The user of a toy drone pulls its battery out backward by hand to charge or swap it; this part is the pack's open-topped case, with its latch, and 100,000 are needed a year. From the drone's centre, y aft and z up from the body's seam, the bay is 23.2 mm wide with its floor at z = -15.3 as far as y = 17, the belly rises behind y = 19, and each side has a catch facing forward at y = 29.2 with a pocket 1.1 mm deep ahead of it. The catches end at y = 32 and reach down to z = -10.3. The case holds a cell of 20 x 36 x 7 mm that needs room to swell, a power connector 8 mm wide and 4.4 mm high in its nose at y = -27.6, and a 14 x 11 mm charger whose micro-USB socket faces aft at y = 28 and takes a plug with a 10.6 mm moulding. A flat lid closes it at z = -6.55.

Sliding, latching and a welded lid all suit ABS, moulded with 0.9 mm walls. The case is 22.8 mm wide, 0.2 mm clear on each side, and its nose has lead-ins. The cell has 0.8 mm above it to swell.

Behind y = 15.6 the case narrows and its side walls run on as two latch arms, 1.5 mm thick, with 1 mm barbs for the catches and finger pads at their ends. Pinching the pads by 1.7 mm, 20.8 mm from the root, strains the arms by 1.5 × 1.5 × 1.7 / 20.8² = 0.9 %, low enough for repeated use. The same pads draw the pack out.

A buttress behind each arm stops it being bent too far. The two leave 11 mm for the charging plug. Cross walls ahead of the charger take the plug's push and part the charger from the cell. The heel slopes as the belly does. The mould parts on the rim.

CAD program (CadQuery, mm):

```python
"""Battery tray."""

import math
import cadquery as cq

RIB = 0.9
DRAFT = 1
PLAY = 0.2  # between mouldings, a side
LOWER_ROWS = [  # y, half width and height of the chine and of the belly's edge
    (-70, 12.5, -2.9, 10.2, -3.7),
    (-60, 13.8, -4.4, 10, -7.9),
    (-50, 15, -5, 10.2, -12.6),
    (-39, 16.2, -5.6, 11.4, -16.2),
    (-27, 17.1, -5.9, 12.8, -16.4),
    (-15, 17.6, -6, 12.9, -16.4),
    (0, 17.6, -6, 12.9, -16.4),
    (19, 16.3, -6, 12.9, -16.4),
    (27, 14.9, -4.6, 12.2, -11),
    (37, 12.8, 0, 9.6, -3),
    (48, 10.6, 4.2, 7.6, 2.4),
    (60, 8.7, 7, 6, 5.6),
    (72, 7.4, 8.9, 5.2, 8),
    (85, 5.4, 9.8, 3.8, 9),
]
BELLY = LOWER_ROWS[6][4]
FLOOR = BELLY + 1.1  # the battery slides on it
PACK_HALF, PACK_FRONT, PACK_WAIST, PACK_END, PACK_TOP = 11.4, -27.6, 15.6, 28, -5.5  # behind its waist the case narrows between the latch arms
PACK_HEEL, PACK_NOSE = (21, 4.2), 1.5  # y where the floor starts to rise, and by how much; the lead-in on its nose
BAY_CATCH = 29.2
BAY_CHEEK = (32, -10.3)
PLUG = (8, 4.6, 4.4)  # body of the battery connector's halves
CASE, LID = 0.9, 1.05  # walls of the battery's case
PACK_RIM = PACK_TOP - LID
PINCH_T, PINCH_GAP, PINCH_BARB = 1.5, 1.1, 1  # an arm's thickness, its room to the case, and its barb
PINCH_PAD = (33.8, 39, 1.6)  # from, to, and how far it stands out
PACK_TAIL = PACK_HALF - PINCH_T - PINCH_GAP
BUTTRESS = (33.2, 0.7, 1.6, -11.2)  # y of its tip, how far that lies inside the case's side, its width there, and z of its foot on the heel
USB_GRIP = 10.6  # width of a micro-USB B plug's moulding
CHARGER, USB = (14, 11, 0.8), (7.5, 5.3, 2.5)  # module with a micro-USB B socket
CHARGER_Y = PACK_END - CASE - PLAY - CHARGER[1] / 2
CHARGER_Z = PACK_RIM - USB[2] - CHARGER[2]


def slope(degrees):
    return math.tan(math.radians(degrees))


def both_sides(half):
    """A closed outline from its half at +x."""
    return [*half, *[(-x, y) for x, y in reversed(half)]]


def rectangle(x0, x1, y0, y1):
    return [(x0, y0), (x1, y0), (x1, y1), (x0, y1)]


def inset(outline, by):
    """The outline with every side moved inward."""
    sides = list(zip(outline, outline[1:] + outline[:1]))
    turn = math.copysign(1, sum(a[0] * b[1] - b[0] * a[1] for a, b in sides))
    normals = [cq.Vector(a[1] - b[1], b[0] - a[0]).normalized() * turn for a, b in sides]
    moves = [(m + n) * (by / (1 + m.dot(n))) for m, n in zip(normals[-1:] + normals, normals)]
    return [(x + move.x, y + move.y) for (x, y), move in zip(outline, moves)]


def tiers(*levels):
    """A faceted solid through (height, outline) levels."""
    wires = [cq.Wire.makePolygon([cq.Vector(x, y, z) for x, y in outline], close=True) for z, outline in levels]
    return cq.Workplane(obj=cq.Solid.makeLoft(wires, True))


def block(outline, z0, z1, draft=DRAFT):
    """A rib, pad or pocket with this outline at z0, which narrows by its draft toward z1."""
    return tiers((z0, outline), (z1, inset(outline, abs(z1 - z0) * slope(draft))))


def across(outline, x0, x1):
    """A side outline (y, z), drawn out along x."""
    return cq.Workplane("YZ", origin=(x0, 0, 0)).polyline(outline).close().extrude(x1 - x0)


def pack_plan():
    return both_sides([(PACK_HALF - PACK_NOSE, PACK_FRONT), (PACK_HALF, PACK_FRONT + PACK_NOSE), (PACK_HALF, PACK_WAIST), (PACK_TAIL, PACK_WAIST), (PACK_TAIL, PACK_END)])


def pack_body(depth=0):
    """The tray, depth under its skin; its nose has a lead-in all round, and its heel slopes as the belly does."""
    rim, floor, (heel, rise) = PACK_RIM, FLOOR + 0.05, PACK_HEEL
    side = inset([(PACK_FRONT + PACK_NOSE + 0.3, floor), (heel, floor), (2 * PACK_END - heel, floor + 2 * rise), (2 * PACK_END - heel, rim + 5), (PACK_FRONT - 3, rim + 5), (PACK_FRONT - 3, floor + PACK_NOSE + 3.3)], depth)
    return block(inset(pack_plan(), depth), rim + 0.01 * bool(depth), floor - 1, 0.6).intersect(across(side, -20, 20))


def pinch_arm():
    """A side wall runs on as a spring, with a barb half way and a dished pad at its end, which stands clear under the tail."""
    (pad, end, out), inner, floor, catch = PINCH_PAD, PACK_HALF - PINCH_T, FLOOR + 0.05, BAY_CATCH - PLAY
    outside = [(PACK_HALF, PACK_WAIST - CASE), (PACK_HALF, BAY_CHEEK[0]), (PACK_HALF + out, pad), (PACK_HALF + out - 0.3, (pad + end) / 2), (PACK_HALF + out + 0.4, end - 0.7), (PACK_HALF + out + 0.4, end)]
    inside = [(inner + out + 0.2, end), (inner + out - 0.2, pad + 0.8), (inner, BAY_CHEEK[0] + 0.8), (inner, PACK_WAIST - CASE)]
    side = [(PACK_WAIST - CASE, floor), (PACK_HEEL[0], floor), (end - 1.5, floor + 2), (end, floor + 3.5), (end, PACK_RIM), (PACK_WAIST - CASE, PACK_RIM)]
    barb = [(PACK_HALF - 0.5, catch - 4), (PACK_HALF - 0.1, catch - 4), (PACK_HALF + PINCH_BARB, catch - 0.7), (PACK_HALF + PINCH_BARB, catch), (PACK_HALF - 0.5, catch)]
    return (
        block(outside + inside, PACK_RIM, floor - 1, 0.6)
        .intersect(across(side, 0, 20))
        .union(block(barb, PACK_RIM, BAY_CHEEK[1], 0.6))
    )


def pinch_buttress():
    """It backs a latch arm up to the root of its pad, and leaves room for the charging plug"""
    (tip, back, width, foot), inner, root = BUTTRESS, USB_GRIP / 2 + PLAY, PACK_END - CASE / 2
    outline = [(inner, root), (PACK_TAIL, root), (PACK_TAIL, PACK_END), (PACK_TAIL - back, tip), (PACK_TAIL - back - width, tip), (inner, PACK_END)]
    return block(outline, PACK_RIM, foot, 0.6)


def tray_notches():
    """For the blade socket and for the charger's USB socket; both are filled, so that the case is closed."""
    rim = PACK_RIM
    return [block(rectangle(-PLUG[0] / 2 + 0.6, PLUG[0] / 2 - 0.6, PACK_FRONT - 0.5, PACK_FRONT + CASE + 0.5), rim - PLUG[2], rim + 1, -DRAFT),
            block(rectangle(-USB[0] / 2 - 0.1, USB[0] / 2 + 0.1, PACK_END - CASE - 0.5, PACK_END + 0.5), rim - USB[2] - 0.05, rim + 1, -DRAFT)]


front = CHARGER_Y - CHARGER[1] / 2 - 0.1
tray = pack_body().cut(pack_body(CASE))
for notch in tray_notches():
    tray = tray.cut(notch)
for side in (pinch_arm(), pinch_buttress()):
    tray = tray.union(side).union(side.mirror("YZ"))
# Two ribs carry the charger; cross walls from them to the case's sides take the charging plug's push, and part the charger from the cell
for x, y, z in ((PACK_TAIL, front, CHARGER_Z + 1.5), (4 + RIB, front + 4, CHARGER_Z)):
    rib = block(rectangle(4, x, front - RIB, y), z, FLOOR, -0.6).intersect(pack_body(CASE / 2))
    tray = tray.union(rib).union(rib.mirror("YZ"))

result = tray
```
